Between the head and foot modules of a load center's insulating base sits this middle one. It holds two live 240 V buses off a steel box and carries six rows of plug-on breakers. Datum: x from the centre line, y from the box's lower end, z from the wall.

- Other modules: seams at y = 197 and 348.5, with no straight gap between the buses.
- Box: steel to z = 1.5, M4 thread at x = 0, y = 276.5, in a collar 5.5 mm across that stands up to z = 2.9.
- Buses: 2.5 mm thick, underside z = 14.5, x = ±17 to ±40.5, with 8 x 18 mm windows at x = ±28.5. Fingers cross the centre every 25.4 mm.
- Breakers: rows at y = 208.9 to 335.9, seat z = 27.5, heel hooks 140 mm across.
- Neutral rails at x = ±55.3, bars at ±100.3, undersides z = 12.
- Hot to hot: 19.1 mm air, 31.8 mm surface. Hot to steel: 12.7 mm.

An uncut 48 kA peak would part the buses with 1.2 kN here; the main breaker must limit it. Make 100,000 yearly.

The buses need a flame-retardant insulator with many small hooks and catches, so this is one injection moulding in PC V0. Its 2.5 mm deck puts the buses at z = 14.5, 13 mm from the steel.

A 2 mm rib winds between the buses and their fingers. Breakers stand on it, which fixes its top at z = 27.5. The deck is sunk 1 mm under the bus edges to lengthen the surface path. Over the rib the air path is still only about 14 mm, short of 19.1 mm, so the facing bus edges need insulation or must move.

At the lower seam the rib ends in a blade that laps the foot module by about 13 mm. A fork at the upper seam takes the head module's blade.

Twelve hooks hold the breakers' heels. Openings below them let tool steel form the undersides without slides. The bus catches are 1.8 mm beams that bend sideways, with barbs that grip the bus by 0.8 mm. The earthed screw sits in a walled well.

The part in build123d (millimetres):

```python
"""Middle base."""

from functools import cache
from math import radians, tan
from build123d import *

SIDES = LEFT, RIGHT = -1, 1
DRAFT, SHUT_OFF = 0.6, 3
WIDTH, HEIGHT, DEPTH, SHEET = 362, 610, 98, 1.5
WALL, RIB, DECK = 2.5, 1.8, 14.5  # the deck keeps the buses 13 mm off the steel
UNDER = DECK - WALL
BASE_X, BASE_FOOT, SEAMS, SEAM_GAP, TONGUE = 118.5, 95, (197, 348.5), 0.3, (3, 11)
LAP, LAPS = (5.2, 13), dict(zip(SEAMS, (200, 352.4)))  # at each seam a blade of the barrier reaches into a fork of the next module
TROUGH, TROUGHS = 1, [(0, 21), (35, 41.5)]  # the deck is sunk under the buses' edges, against creepage
STAB_PAD = (-7, 7, 2, 7)  # carries each stab in the trough
POST_X = {LEFT: BASE_X, RIGHT: 129}  # the right corner posts stand on ears
BASE_OUTLINE = [(-BASE_X, BASE_FOOT, 4), (POST_X[RIGHT], BASE_FOOT, 4), (POST_X[RIGHT], 106, 2), (BASE_X, 106), (BASE_X, 422), (POST_X[RIGHT], 422, 4),
                (POST_X[RIGHT], 442, 4), (62.5, 442, 1), (62.5, 473), (30.5, 473), (11, 486.5), (-22.5, 486.5), (-42, 473), (-62.5, 473),
                (-62.5, 442, 1), (-BASE_X, 442, 4)]
POSTS = [(78, [(-12, 423.5), (-1.5, 423.5, 2), (-1.5, 440.5, 2), (-12, 440.5)], 2.8), (66, [(-12, 433), (-1.5, 433)], 2.4),  # top, centre line, wall
         (34, [(-9.5, 96.5), (-1.5, 96.5, 2), (-1.5, 104)], 2.6)]
POST_TAPER = [(-11.5, DECK), (1, DECK), (1, DEPTH), (-5, DEPTH)]
BASE_SCREWS, WELL, WELL_FLOOR = [(0, 99.6), (0, 276.5)], 9, 6
HOLD_DOWN = (0, 468)  # the top screw holds the main breaker too
UNDER_RIBS = (20, 45, 80)
PITCH = 25.4
ROWS = [386.7 - PITCH * i for i in range(12)]
SEAT = DECK + 13  # the branch breakers stand on the barrier and on a rib beside the hooks
HOOK_X, HOOK, HOOK_LEDGE = 70, (9, 14), SEAT + 5  # heel hooks for one-inch plug-on breakers
DECK_HOLE, DECK_HOLES = 3.5, [(s * 65.3, y - PITCH / 2) for s in SIDES for y in ROWS[:1] + ROWS[2:7] + ROWS[8:11]]
STAR, STARS = 9, [(s * 84, 400.5) for s in SIDES]
CHANNEL_X, CHANNEL_Y = (89.5, 110), (98, 416)
BARRIER, BARRIER_X, BOSS, BOSS_X, BOSS_DROP = 2, 13.8, (5.6, 3), 7, 6.5
BARRIER_TURN = [(-BOSS_X, -BOSS_DROP), (-BARRIER_X, -13, 2), (-BARRIER_X, -32.8, 8), (BARRIER_X, -32.8, 0.5), (BARRIER_X, -52, 2),
                (BOSS_X, -2 * PITCH - BOSS_DROP)]
BARRIER_HEAD = [(-BARRIER_X, -20)] + BARRIER_TURN[2:]
BARRIER_TAIL = BARRIER_TURN[:2] + [(-BARRIER_X, -36.2, 0.5), (BARRIER_X, -36.2, 0.5), (BARRIER_X, -29)]
DECK_RIBS = [  # top and centre line, on the right; mirrored to the left
    (25.3, [(112, 434.5), (88, 434.5), (88, 417.5), (112, 417.5), (112, 425)], RIB),  # lug seat
    (25.3, [(100.3, 417.5), (100.3, 434.5)], RIB), (25.3, [(88, 423.5), (112, 423.5)], RIB),
    (19, [(88, 418), (48, 418), (48, 399), (52.5, 399)], RIB), (30, [(47.6, 400), (47.6, 418.9)], 2.4),  # fence round the rail's joint
    (16, [(48, 98), (48, 399)], 1.2), (16, [(50.4, 98), (50.4, 399)], 1.2),
    (SEAT, [(61.5, 396), (61.5, 95.6)], RIB), (16.5, [(61.5, 96.5), (77.5, 96.5), (77.5, 418)], RIB),  # edges of the hook row
    (17, [(77.5, 381.5), (89, 381.5)], RIB), (15.5, [(111, 382), (118, 382)], RIB), (15.5, [(114.5, 107), (114.5, 373), (111, 373)], 1.2),
    *[(16, [(110.5, y), (118, y)], RIB) for y in (129, 290, 364.5)]]
CHANNEL_RIBS = [(x0, x1, y) for x0, x1 in ((89, 93.6), (107, 110.5)) for y in (129, 290, 364.5)]  # they centre the bars
BUS_PADS = [(-2, 6.5, y + 15.8, y + 18) for y in ROWS[2:5:2]] + [(BARRIER_X, 16.3, y + 6, y + 15) for y in ROWS[6::4]]
HOOD, HOOD_TOP = [(-21, 473.5), (-21, 485, 1), (9.5, 485, 1), (9.5, 473.5)], 30
HOOD_LIP, SEAT_RIBS, SEAT_EDGE = 479.5, [(-53, 21), (53, 21)], 417.5  # ribs under the main breaker: x, half length
CATCH_ROWS, BAR_CATCHES = (0, 1, 2, 3, 6, 7, 10, 11), (166, 260, 325)
BARB, BARB_SPAN, CATCH_HIGH, CATCH_DEEP, CATCH_ROOT, CATCH_PLAY = 0.8, (3.2, 7), 1.8, 5, (-8.4, -6.2), 0.2
LEDGE_X, LEDGE_TOP, LEDGES = (9, 10.9), 20.5, [(-SIDES[i % 2], y + 4.5, y + 9.5) for i, y in enumerate(ROWS) if i]  # the bus fingers hook under these
BUS = 2.5
BUS_TOP = 415.5
WINDOW, WINDOW_X, WINDOW_RISE = (8, 18), 28.5, {LEFT: 0, RIGHT: 4.2}
PEG, PEG_Y = 4.5, {LEFT: 368.5, RIGHT: 382.5}
BAR_X = 100.3
STRAP_Y = 403.5
STRAP_WIDE = 19
BAR_WIDE = 12.7
GROOVE = (1.2, 2.9)
M4_HOLE = 4.5
COLLAR_ROOM = (6.2, 2)
RAIL = 2.5
RAIL_X = 55.3
RAIL_RIB = 18.5
RAIL_SLOT = 2.7
RAIL_CATCH, RAIL_NOTCH, RAIL_TOE = 273, (7.5, 23.5), (98, 18.5)
FOOT_Y = 407
FOOT_WIDE = 14
FOOT_END = 75.5
BREAKER_Y = 442.2
CASE_Y = (3, 56)
CUT = Mode.SUBTRACT


def outline(points):
    """A polygon; a third number rounds that corner."""
    with BuildSketch() as sketch:
        Polygon(*[p[:2] for p in points], align=None)
        for x, y, r in (p for p in points if p[2:] and p[2]):
            fillet(sketch.vertices().sort_by_distance((x, y, 0))[0], r)
    face = sketch.face()
    return face if face.normal_at().Z > 0 else -face


def oblong(x0, x1, y0, y1, r=0):
    return outline([(x0, y0, r), (x1, y0, r), (x1, y1, r), (x0, y1, r)])


def disc(at, d):
    return Pos(*at) * Face(Wire.make_circle(d / 2))


def band(path, thick):
    """The section of a bent sheet or rib along its centre line; a third number is the inside radius."""
    points, left, right = [Vector(p[:2]) for p in path], [], []
    ways = [(b - a).normalized() for a, b in zip(points, points[1:])]
    for p, corner, u, v in zip(points, path, ways[:1] + ways, ways + ways[-1:]):
        mitre = (u + v).rotate(Axis.Z, 90) * thick / 2 / (1 + u.dot(v))
        for edge, s in ((left, 1), (right, -1)):
            edge.append((*tuple(p + mitre * s)[:2], *[r if s * u.cross(v).Z > 0 else r + thick for r in corner[2:]]))
    return outline(right + left[::-1])


def prism(face, start, end, draft=0, plane=Plane.XY):
    """The face extruded from start to end along the plane's normal; draft narrows it toward the end."""
    solid = Solid.extrude(face, (0, 0, abs(end - start)))
    if draft:
        solid = solid.draft(solid.faces().filter_by(Axis.Z, reverse=True), Plane.XY, draft)
    return plane.location * Pos(0, 0, start) * (solid if end > start else solid.mirror(Plane.XY))


def drafted(face, start, end, plane=Plane.XY):
    return prism(face, start, end, DRAFT, plane)


def along_y(face, y0, y1):
    """A section drawn in x and z, extruded along y."""
    return prism(face, -y1, -y0, plane=Plane.XZ)


def handed(points, side):
    return [(side * x, *rest) for x, *rest in points]


def catches():
    """Place, side on which the barb stands out, ledge height and root width of each sprung catch."""
    buses = [(Pos(s * (WINDOW_X - WINDOW[0] / 2), ROWS[i] + WINDOW_RISE[s]), -s, DECK + BUS + CATCH_PLAY, WINDOW[0] - 0.2)
             for i in CATCH_ROWS for s in [SIDES[i % 2]]]
    bars = [(Pos(s * BAR_X + e * BAR_WIDE / 2, y), -e, UNDER + GROOVE[0] + CATCH_PLAY, 5.5) for s in SIDES for e in SIDES for y in BAR_CATCHES]
    place, side, *sizes = buses[0]  # turned about, so that its window stays clear of the cross strap
    return [(place * Pos(0, -1) * Rot(0, 0, 180), -side, *sizes)] + buses[1:] + bars


def shaft_under(x0, x1, y0, y1, top):
    """The opening through the deck under a ledge."""
    flare = top * tan(radians(SHUT_OFF))
    return prism(oblong(min(x0, x1) - flare, max(x0, x1) + flare, y0 - flare, y1 + flare), 0, top, SHUT_OFF)


def base_shafts():
    hooks = [shaft_under(s * (HOOK_X - 5), s * (HOOK_X + 1.5), y - HOOK[1] / 2, y + HOOK[1] / 2, HOOK_LEDGE) for s in SIDES for y in ROWS]
    rails = [shaft_under(s * (RAIL_X + 0.3), s * (RAIL_X + RAIL_SLOT / 2), RAIL_CATCH - 3, RAIL_CATCH + 3, RAIL_NOTCH[1] + CATCH_PLAY) for s in SIDES]
    barbs = [place * shaft_under(-0.3 * s, (BARB + 0.4) * s, BARB_SPAN[0] - 0.2, BARB_SPAN[1] + 0.4, z) for place, s, z, _ in catches()]
    rails += [shaft_under(s * (RAIL_X - 1.45), s * (RAIL_X + 1.45), RAIL_TOE[0] - 0.5, RAIL_TOE[0] + 2.2, RAIL_TOE[1] + CATCH_PLAY) for s in SIDES]
    ledges = [shaft_under(s * (LEDGE_X[0] - 0.2), s * LEDGE_X[1], y0 - 0.2, y1 + 0.2, DECK + BUS + CATCH_PLAY) for s, y0, y1 in LEDGES]
    return hooks + rails + barbs + ledges + [shaft_under(-20, 8.5, HOOD_LIP, 483.8, HOOD_TOP - WALL)]


def base_pockets():
    """Blind holes that reach below the deck."""
    with BuildSketch() as star:
        Circle(STAR / 2)
        with PolarLocations(STAR / 2, 4):
            Rectangle(4, 2, mode=CUT)
    return ([drafted(disc(at, WELL), SEAT, WELL_FLOOR) for at in BASE_SCREWS]
            + [drafted(disc(at, DECK_HOLE), DECK, UNDER - 3) for at in DECK_HOLES]
            + [prism(Pos(*at) * star.face(), DECK, UNDER + 1) for at in STARS])


@cache
def whole_base():
    plan = outline(BASE_OUTLINE)
    channels = [oblong(s * CHANNEL_X[0], s * CHANNEL_X[1], *CHANNEL_Y) for s in SIDES]
    channels += [oblong(s * RAIL_X - RAIL_SLOT / 2, s * RAIL_X + RAIL_SLOT / 2, RAIL_TOE[0], FOOT_Y) for s in SIDES]
    foot = (FOOT_Y - FOOT_WIDE / 2 - 0.4, FOOT_Y + FOOT_WIDE / 2 + 0.4)
    strap = (STRAP_Y - STRAP_WIDE / 2 - 0.4, STRAP_Y + STRAP_WIDE / 2 + 0.4)
    with BuildPart() as base:
        # skirt, ribs, bosses and channel floors under the deck
        add(drafted(plan, UNDER, SHEET))
        add(drafted(Face(plan.outer_wire().offset_2d(-RIB, Kind.INTERSECTION)), SHEET, UNDER), mode=CUT)
        add([drafted(band([(s * x, BASE_FOOT + 1), (s * x, 441)], RIB), UNDER, SHEET) for s in SIDES for x in UNDER_RIBS]
            + [drafted(band([(1 - BASE_X, y), (BASE_X - 1, y)], 2 * RIB + SEAM_GAP), UNDER, SHEET) for y in SEAMS]
            + [prism(oblong(s * (CHANNEL_X[0] - WALL), s * (CHANNEL_X[1] + WALL), BASE_FOOT + 1, CHANNEL_Y[1] + WALL), UNDER - WALL, UNDER) for s in SIDES]
            + [prism(oblong(s * RAIL_X - 4, s * RAIL_X + 4, BASE_FOOT + 1, STRAP_Y), UNDER - WALL, UNDER) for s in SIDES]
            + [drafted(oblong(-UNDER_RIBS[1], UNDER_RIBS[1], strap[0] - RIB, strap[0]), UNDER, SHEET)]
            + [drafted(disc(at, DECK_HOLE + 3), UNDER, UNDER - 5) for at in DECK_HOLES])
        add(drafted(oblong(-CHANNEL_X[1], BASE_X + 1, *strap), 0, UNDER), mode=CUT)
        # deck, with the channels for bars and rails, and the windows over the cross strap
        with BuildSketch(Plane.XY.offset(UNDER)):
            add(plan)
            add(channels + [oblong(s * (RAIL_X - RAIL_SLOT / 2), s * (FOOT_END + 0.5), *foot) for s in SIDES], mode=CUT)
            add([oblong(-10, 12, 406.5, 411.5), oblong(113.5, BASE_X + 1, *strap)], mode=CUT)
        extrude(amount=WALL)
        sunk = DECK - TROUGH
        add([prism(oblong(s * x0, s * x1, bus_rows(s)[-1] - TROUGH, BUS_TOP + TROUGH), sunk, DECK) for s in SIDES for x0, x1 in TROUGHS], mode=CUT)
        add([Pos(0, y) * prism(oblong(*STAB_PAD), sunk, DECK) for y in ROWS]
            + [prism(oblong(-UNDER_RIBS[0], UNDER_RIBS[0], BASE_FOOT + 1, strap[0] - 1), UNDER - TROUGH, UNDER)])
        add([drafted(band(handed(path, s), thick), DECK, top) for s in SIDES for top, path, thick in DECK_RIBS]
            + [Pos(s * POST_X[s], 0) * (drafted(band(handed(path, s), thick), DECK, top) & along_y(outline(handed(POST_TAPER, s)), 0, HEIGHT))
               for s in SIDES for top, path, thick in POSTS])
        add([drafted(band([(s * x0, y), (s * x1, y)], RIB), UNDER, DECK + 1) for s in SIDES for x0, x1, y in CHANNEL_RIBS])
        # the main breaker's platform and hood
        seat = DECK + BUS + CASE_Y[0]
        add([drafted(band([(x, BREAKER_Y - half), (x, BREAKER_Y + half)], RIB), DECK, seat) for x, half in SEAT_RIBS]
            + [drafted(band([(-24, SEAT_EDGE), (24, SEAT_EDGE)], RIB), DECK, seat), drafted(band(HOOD, 2.8), DECK, HOOD_TOP),
               prism(oblong(-20.5, 9, HOOD_LIP, 484.5), HOOD_TOP - WALL, HOOD_TOP)])
        add([drafted(disc(HOLD_DOWN, WELL + 0.5), UNDER, z) for z in (SHEET, seat)])
        add([drafted(disc(HOLD_DOWN, M4_HOLE + 0.3), z, UNDER) for z in (4, seat)] + [prism(disc(HOLD_DOWN, COLLAR_ROOM[0]), 0, 4)], mode=CUT)
        # the barrier winds between the buses
        turns = [Pos(0, y) * band(BARRIER_TURN, BARRIER) for y in ROWS[:10:2]]
        turns += [Pos(0, ROWS[0] + 2 * PITCH) * band(BARRIER_HEAD, BARRIER), Pos(0, ROWS[10]) * band(BARRIER_TAIL, BARRIER),
                  band([(BARRIER_X, SEAT_EDGE), (BARRIER_X, STRAP_Y - 0.5)], BARRIER)]
        bosses = [(s * BOSS_X, y - BOSS_DROP) for s in SIDES for y in ROWS[:4:2] + ROWS[6::2]]
        turns += [band([(-BOSS_X, y - BOSS_DROP), (BOSS_X, y - BOSS_DROP)], BARRIER) for y in ROWS[::2]] + [disc(at, BOSS[0]) for at in bosses]
        add([drafted(face, sunk, SEAT) for face in turns])
        add([drafted(oblong(*pad), sunk, LEDGE_TOP) for pad in BUS_PADS + [(s * LEDGE_X[0], s * BARRIER_X, *span) for s, *span in LEDGES]])
        add([drafted(disc(at, BOSS[1]), SEAT, DECK + 4) for at in bosses], mode=CUT)
        add([drafted(disc(at, WELL + 2.8), UNDER, z) for at in BASE_SCREWS for z in (SHEET, SEAT)])
        add([drafted(disc((s * WINDOW_X, PEG_Y[s]), PEG - 0.3), DECK, DECK + BUS + 0.5) for s in SIDES])
        # breaker hooks with their gussets; slots and catches for the rails
        hook = [drafted(oblong(-HOOK[0] / 2, HOOK[0] / 2, -HOOK[1] / 2, HOOK[1] / 2, 1), DECK, HOOK_LEDGE + 3)]
        hook += [drafted(band([(3.5, e * 5), (7.5, e * 5)], RIB), DECK, HOOK_LEDGE - 3) for e in SIDES]
        add([Pos(s * HOOK_X, y) * Rot(0, 0, 90 - 90 * s) * solid for s in SIDES for y in ROWS for solid in hook])
        add([drafted(band([(x, y0), (x, y1)], RIB), DECK, RAIL_RIB) for s in SIDES for e in SIDES for x in [s * RAIL_X + e * (RAIL_SLOT + RIB) / 2]
             for y0, y1 in ((131 if e == s else RAIL_TOE[0], RAIL_CATCH - 6), (RAIL_CATCH + 6, FOOT_Y - 9))])
        for s in SIDES:
            face, ledge = RAIL_X + RAIL / 2, RAIL_NOTCH[1] + CATCH_PLAY
            add(drafted(oblong(s * (RAIL_X - 3.5), s * (RAIL_X + 3.5), BASE_FOOT + 0.2, RAIL_TOE[0] + 2), DECK, RAIL_TOE[1] + 3.5))
            add(drafted(oblong(s * (face - 0.7), s * (face + 2.1), RAIL_CATCH - 3, RAIL_CATCH + 3), DECK, ledge + 3))
            add(along_y(outline(handed([(face - 0.8, ledge), (face + 0.5, ledge + 3), (face - 0.8, ledge + 3)], s)), RAIL_CATCH - 4, RAIL_CATCH + 4), mode=CUT)
        # each catch is a beam that stands free in a window and bends sideways
        (heel, neck), tip, beams = CATCH_ROOT, BARB_SPAN[1] + 0.2, []
        add([place * drafted(oblong(-3.9 * s, 2 * s, neck + 0.2, tip + 1.4), 0, DECK) for place, s, _, _ in catches()], mode=CUT)
        for place, s, z, root in catches():
            beam = [(-0.2, tip), (-2, tip), (-2, neck), (-root, neck), (-root, heel), (-0.2, heel)]
            barb = [(-0.5, z), (BARB, z), (BARB, z + 0.3), (-0.3, z + CATCH_HIGH), (-0.5, z + CATCH_HIGH)]
            beams += [place * drafted(outline(handed(beam, s)), UNDER, z + CATCH_HIGH), place * along_y(outline(handed(barb, s)), *BARB_SPAN)]
            beams.append(place * drafted(oblong(-2 * s, -0.2 * s, neck - 1.4, tip), UNDER, UNDER - CATCH_DEEP))
        add(beams)
        add(base_shafts() + base_pockets(), mode=CUT)
        add([drafted(band([(BARRIER_X, y + 1.5), (BARRIER_X, y - LAP[1] - RIB)], LAP[0]), UNDER, z) for y in LAPS.values() for z in (SHEET, SEAT)])
        add([drafted(band([(BARRIER_X, y), (BARRIER_X, y + LAP[1])], RIB), UNDER, SHEET) for y in LAPS.values()])  # the blade goes on under the deck
        add([prism(disc(at, d), 0, z) for at in BASE_SCREWS for d, z in ((M4_HOLE, DECK), (COLLAR_ROOM[0], SHEET + COLLAR_ROOM[1]))], mode=CUT)
    return base.part


def seam(y):
    """The line between two modules; the upper one's tongues flank the lower one, and its blade laps the barrier."""
    top, fork = LAPS.get(y, y + 1), LAP[0] / 2 + SEAM_GAP
    lap = [(BARRIER / 2, top - LAP[1]), (BARRIER / 2, top), (fork, top), (fork, y)]
    half = [(BASE_X - TONGUE[0], y), (BASE_X - TONGUE[0], y - TONGUE[1]), (WIDTH, y - TONGUE[1])]
    return handed(half, LEFT)[::-1] + [(BARRIER_X + x, v) for x, v in handed(lap, LEFT)[::-1] + lap] + half


def base_module(low, high):
    field = Face(outline(seam(low) + seam(high)[::-1]).outer_wire().offset_2d(-SEAM_GAP / 2, Kind.INTERSECTION))
    with BuildPart() as module:
        add([drafted(field, UNDER, z) for z in (0, POSTS[0][0])])
        add(whole_base(), mode=Mode.INTERSECT)
    return module.part


def bus_rows(side):
    return ROWS[SIDES.index(side)::2]


result = base_module(*SEAMS)
```
